Job: carry one platen of a bench screen printing press as a cantilever. All positions run outward from the press's spindle axis.

- The inner end sits in a tube 83.3 x 57.9 mm inside, whose mouth is at 225 mm. The spindle fills that tube out to 11 mm.
- Three M8 bolts from above, at 175 mm (centre line) and 205 mm (20 mm either side), pull it against the tube's top wall. They screw into a tapped plate 127 x 63.5 x 6.35 mm, welded inside this part.
- On top: a guide plate welded at 328 to 331 mm, and a rest in an M6 blind rivet nut with an 8.9 mm body at 265 mm.
- An M6 stop bolt passes right through at 513 mm.
- The platen's bracket is made to suit this part. Its lock screws bear at 678 to 798 mm.
- The platen hides anything short of 1,050 mm.
- 150 N down at up to 1,198 mm. With 150 N at 808 mm it may dip 0.5 mm.
- 500 a year.

The dip limit governs. A 76.2 x 50.8 x 2.1 rectangular tube fits the socket with 7 mm to spare and has a second moment of area of about 225,000 mm⁴. With 150 N at 808 mm it dips 150 x 583³ / (3 x 210,000 x 225,000) = 0.2 mm. Stress is low: about 17 MPa at the rest's hole with the load at 1,198 mm. I use S355 tube.

It is 840 mm long, from 90 to 930 mm. That gives 135 mm in the socket and leaves 132 mm of beam beyond the outermost lock position.

The bolt holes and the 9 mm hole for the rivet nut go through the top wall only, which leaves the underside whole there. The stop bolt's 6.6 mm hole passes through both walls. The tube is sawn, drilled in a jig, and powder coated after the plates are welded on.

CAD program (FreeCAD, mm):

```python
"""Platen beam. x runs outward from its inner end, which lies 90 mm from the spindle axis; z runs up from mid-height."""

import FreeCAD as App
import Part
from FreeCAD import Vector

INCH = 25.4
M6_HOLE = 6.6
M8_HOLE = 9
BEAM_L, BEAM_W, BEAM_H, BEAM_WALL, BEAM_X = 840, 3 * INCH, 2 * INCH, 2.1, 90
TUBE_R = 4
BEAM_BOLTS = [(175, 0), (205, -20), (205, 20)]
REST_X = 265
REST_HOLE = 9
STOP_X = 513


def rounded_bar(w, h, r, start, end):
    """Rectangular bar along x with rounded long edges."""
    bar = Part.makeBox(end - start, w, h, Vector(start, -w / 2, -h / 2))
    long_edges = [e for e in bar.Edges if abs(e.tangentAt(e.FirstParameter).x) > 0.99]
    return bar.makeFillet(r, long_edges)


def tube(w, h, wall, r, start, end):
    """Rectangular tube along x."""
    outer = rounded_bar(w, h, r, start, end)
    inner = rounded_bar(w - 2 * wall, h - 2 * wall, r - wall, start, end)
    return outer.cut(inner)


bolt_holes = [
    Part.makeCylinder(M8_HOLE / 2, BEAM_H, Vector(x - BEAM_X, y, 0))
    for x, y in BEAM_BOLTS
]
stop_hole = Part.makeCylinder(
    M6_HOLE / 2, 2 * BEAM_H, Vector(STOP_X - BEAM_X, 0, -BEAM_H)
)
rest_hole = Part.makeCylinder(REST_HOLE / 2, BEAM_H, Vector(REST_X - BEAM_X, 0, 0))

beam = tube(BEAM_W, BEAM_H, BEAM_WALL, TUBE_R, 0, BEAM_L)
for hole in bolt_holes + [stop_hole, rest_hole]:
    beam = beam.cut(hole)

result = beam
Part.show(result)
```
